Inside a robot's nose, a flat carrier must hold the bumper band and slide back 8 mm when the band is touched. Origin: midway between the drive wheels; x right, y forward, z up from the floor. The carrier's underside is at z = 104, on four fixed posts with 12 mm spigots at (±178, 128) and (±92, 198). A blow on one corner must not jam it.

The band's four blocks are screwed up from below with M4, at radius 188 about (±50, 68), 22° and 78° from the x axis. Springs pull forward with 6 N each on M4 studs at (±72, 183). Two switch levers at x = ±48 need an edge at y = 220 to hold them pressed.

Fixed rubber buffers, 20 mm across, end at y = 109, centred on (±126, z = 117). Caster nuts, 18.5 mm across, stick up at (±126, 152). The worst push is 364 N, possibly all on one buffer. Indoor use, 300 a year.

A blow may land anywhere, so the plate has to slide freely but still know where it stops. It is laser cut from 3 mm mild steel, folded at two lugs and zinc plated.

Only the rear pair of slots guides: they are 12.8 mm wide on the 12 mm spigots. The front pair are 18 mm wide and merely support, so a corner blow turns the plate instead of wedging it. The rear ends of the guiding slots set the forward position. These two slots allow 15 mm of run and the front ones more, so the posts stay clear while the buffers are squeezed.

Two 48 mm wide lugs fold up with their rear faces at y = 117, which gives the 8 mm to the buffers. With all 364 N on one lug, 364 × 11.5/(48 × 3²/6) = 58 MPa.

Windows 28 mm wide clear the caster nuts through the stroke. Four ears reach out to the band's blocks and carry captive M4 nuts. The straight front edge at y = 220 works the switches.

CAD program (FreeCAD, mm):

```python
"""Bumper carrier. Its slots end the way forward; its two lugs meet the rubber buffers on the way back.
Its underside is z = 0 here, which is 104 above the floor; x and y are the robot's."""

import math
import FreeCAD as App
import Part
from FreeCAD import Vector

WIDTH, LENGTH, CORNER = 480, 500, 190
CORNER_X, CORNER_Y = WIDTH / 2 - CORNER, LENGTH / 2 - CORNER
BUMPER_TRAVEL = 8
CARRIER_Z, CARRIER_R, CARRIER_END_Y, CARRIER_NOTCH, LOBE_R = 104, 160, 117, (120, 106), 24
EAR_ANGLES = (22, 78)
EAR_R = 188
EAR_W = 30
GUIDE_AT, SUPPORT_AT, GUIDE_PLAY, SUPPORT_PLAY = (178, 128), (92, 198), 0.4, 3  # only the rear pair guides, so a blow on a corner turns the bumper
GUIDE_D = 12
GUIDE_RUN = 15
LUG_W = 48
LUG_TOP = 128
NUT_WINDOW = 28
CARRIER_STUD = (72, 183)
SPRING_STUD_D = 4
CASTER_X = 126
CASTER_Y = 152
THICK = 3
CLINCH = {3: (4.2, 6.3, 1.5), 4: (5.4, 7.9, 2), 5: (6.4, 8.7, 2), 6: (8.7, 11, 4)}  # shank and hole, body, height
UP = Vector(0, 0, 1)


def pair(x, y):
    return [(x, y), (-x, y)]


def seen_from(place, points):
    """Points of a piece, in the plan of the robot."""
    return [tuple(place.multVec(Vector(x, y, 0)))[:2] for x, y in points]


def rounded(width, length, radius):
    """A plate with round corners, centred on the origin."""
    box = Part.makeBox(width, length, THICK, Vector(-width / 2, -length / 2, 0))
    corners = [e for e in box.Edges if abs(e.CenterOfMass.z - THICK / 2) < 1e-6]
    return box.makeFillet(radius, corners)


def plan(offset):
    """The body's outline, grown by offset."""
    return rounded(WIDTH + 2 * offset, LENGTH + 2 * offset, CORNER + offset)


def holes(points, d):
    return [Part.makeCylinder(d / 2, THICK, Vector(x, y, 0)) for x, y in points]


def slot(x, y, run, d):
    """A slot along y; run is between the centres of its ends."""
    r, low, high = d / 2, y - run / 2, y + run / 2
    a, b = Vector(x + r, low, 0), Vector(x + r, high, 0)
    c, e = Vector(x - r, high, 0), Vector(x - r, low, 0)
    wire = Part.Wire([
        Part.LineSegment(a, b).toShape(),
        Part.Arc(b, Vector(x, high + r, 0), c).toShape(),
        Part.LineSegment(c, e).toShape(),
        Part.Arc(e, Vector(x, low - r, 0), a).toShape(),
    ])
    return Part.Face(wire).extrude(UP * THICK)


def folded(x, end, wall, top, t):
    """A sheet folded up from the plate's end, with the middle of its wall at y = wall; the inside radius is one thickness."""
    def at(y, z):
        return Vector(x - LUG_W / 2, y, z)

    back, front = wall - t / 2, wall + t / 2
    bend, h = back + 2 * t, math.sqrt(0.5)  # the bend's centre is at (bend, 2 * t)
    wire = Part.Wire([
        Part.LineSegment(at(end, 0), at(bend, 0)).toShape(),
        Part.Arc(at(bend, 0), at(bend - 2 * t * h, 2 * t - 2 * t * h), at(back, 2 * t)).toShape(),
        Part.LineSegment(at(back, 2 * t), at(back, top)).toShape(),
        Part.LineSegment(at(back, top), at(front, top)).toShape(),
        Part.LineSegment(at(front, top), at(front, 2 * t)).toShape(),
        Part.Arc(at(front, 2 * t), at(bend - t * h, 2 * t - t * h), at(bend, t)).toShape(),
        Part.LineSegment(at(bend, t), at(end, t)).toShape(),
        Part.LineSegment(at(end, t), at(end, 0)).toShape(),
    ])
    return Part.Face(wire).extrude(Vector(LUG_W, 0, 0))


GUIDES = pair(*GUIDE_AT) + pair(*SUPPORT_AT)
EARS = [App.Placement(Vector(math.copysign(CORNER_X, 90 - a), CORNER_Y + BUMPER_TRAVEL, 0), App.Rotation(UP, a))
        for a in (*EAR_ANGLES, *(180 - a for a in EAR_ANGLES))]
EAR_HOLES = [seen_from(place, [(EAR_R, 0)])[0] for place in EARS]

slots, bend_y, lug = [(x, y + GUIDE_RUN / 2) for x, y in GUIDES], CARRIER_END_Y + 3 * THICK, CARRIER_END_Y + THICK / 2

plate = plan(CARRIER_R - CORNER).common(Part.makeBox(WIDTH, LENGTH, THICK, Vector(-WIDTH / 2, CARRIER_END_Y, 0)))
plate = plate.cut(rounded(*CARRIER_NOTCH, 12).translated(Vector(0, CARRIER_END_Y, 0)))

added = holes(slots, 2 * LOBE_R)
for place in EARS:
    middle = place * App.Placement(Vector(EAR_R - 21, 0, 0), App.Rotation())
    added.append(rounded(56, EAR_W, 8).transformed(middle.toMatrix()))
plate = plate.multiFuse(added).removeSplitter()

cuts = []
for x, y in pair(CASTER_X, CARRIER_END_Y):
    width, depth = LUG_W + 2 * THICK, bend_y - CARRIER_END_Y
    cuts.append(Part.makeBox(width, 2 * depth, THICK, Vector(x - width / 2, y - depth, 0)))
for x, y in slots[:2]:
    cuts.append(slot(x, y, GUIDE_RUN - 2 * GUIDE_PLAY, GUIDE_D + 2 * GUIDE_PLAY))
for x, y in slots[2:]:
    cuts.append(slot(x, y, GUIDE_RUN, GUIDE_D + 2 * SUPPORT_PLAY))
for x, y in pair(CASTER_X, CASTER_Y + GUIDE_RUN / 2):  # round the casters' nuts
    cuts.append(slot(x, y, GUIDE_RUN, NUT_WINDOW))
cuts += holes(EAR_HOLES, CLINCH[4][0])
cuts += holes(pair(*CARRIER_STUD), SPRING_STUD_D)
plate = plate.cut(cuts)

lugs = [folded(x, bend_y, lug, LUG_TOP - CARRIER_Z, THICK) for x in (CASTER_X, -CASTER_X)]

result = plate.multiFuse(lugs).removeSplitter()
Part.show(result)
```
